- Job: keep the thin tip of a robot's formed end cover from springing away from the chassis, with no screw showing.
- Datum: the outer top edge of a straight steel rail, 5 mm thick.
- End cover: ABS, 3 mm thick. Its inner face stands 0.28 mm off the rail's outer face at the top edge, and leans out by 1° toward the floor. Its upper edge is 7 mm above the rail.
- The cover is pushed on along the rail from the end of the base, and comes off the same way for service.
- A steel plate begins 12 mm inward from the rail's outer face, above the rail's level.
- Load: only the cover's own spring. Dry, indoors.
- Quantity: 800 a year.

The cover moves along the rail, so a plain hook profile of constant section can slide over it. It is milled from 10 mm ABS sheet, since ABS this thick melts and chars under a laser and gives off poisonous fumes. A 2 mm cutter leaves a 1 mm radius in the throat's corner, which clears the rail's edge by 0.3 mm. The hook is of the same plastic as the cover, so solvent cement joins the two.

The hook's back follows the cover's 1° lean and gives a bond 6.5 mm high and 10 mm wide. Its body crosses the rail with 0.5 mm of clearance above, and a 5 mm thick lip drops 5 mm behind it. The lip stands 0.5 mm behind the 5 mm rail and the cover 0.28 mm in front of it, which leaves play for sliding yet holds the tip in.

The lip ends 10.5 mm from the rail's outer face, 1.5 mm short of the steel plate. The top is level with the cover's edge, so nothing stands above it.

The model, in CadQuery:

```python
"""Shell hook. Cemented to the tip of the end cover; it slides along the rail's top edge (SIDE_FRAME).
From the rail's outer top edge, x runs inward and y up; z runs along the rail, from the middle of the hook's thickness."""

import math
import cadquery as cq

BASE_TOP = 200
TOP_COVER_H = 8
HOOD = dict(draft=1, kerf=1, play=0.08)  # its skirt leans out for the forming tool
TOP_PLATE = dict(z=BASE_TOP - TOP_COVER_H - 8)
SIDE_FRAME = dict(thick=5)
HOOK = dict(thick=10, lip=5, play=0.5)


def tand(angle):
    return math.tan(math.radians(angle))


SHELL_TOP = BASE_TOP - TOP_COVER_H


def hood_flare(z):
    return (BASE_TOP - z) * tand(HOOD["draft"])


throat, top = SIDE_FRAME["thick"] + HOOK["play"], SHELL_TOP - HOOD["kerf"] - TOP_PLATE["z"]
low, high = ((HOOD["play"] - hood_flare(TOP_PLATE["z"] + z), z) for z in (HOOK["play"], top))
hook = (
    cq.Workplane("XY")
    .polyline([
        low,
        (throat, HOOK["play"]),
        (throat, -HOOK["lip"]),
        (throat + HOOK["lip"], -HOOK["lip"]),
        (throat + HOOK["lip"], top),
        high,
    ])
    .close()
    .extrude(HOOK["thick"] / 2, both=True)
)

result = hook
```
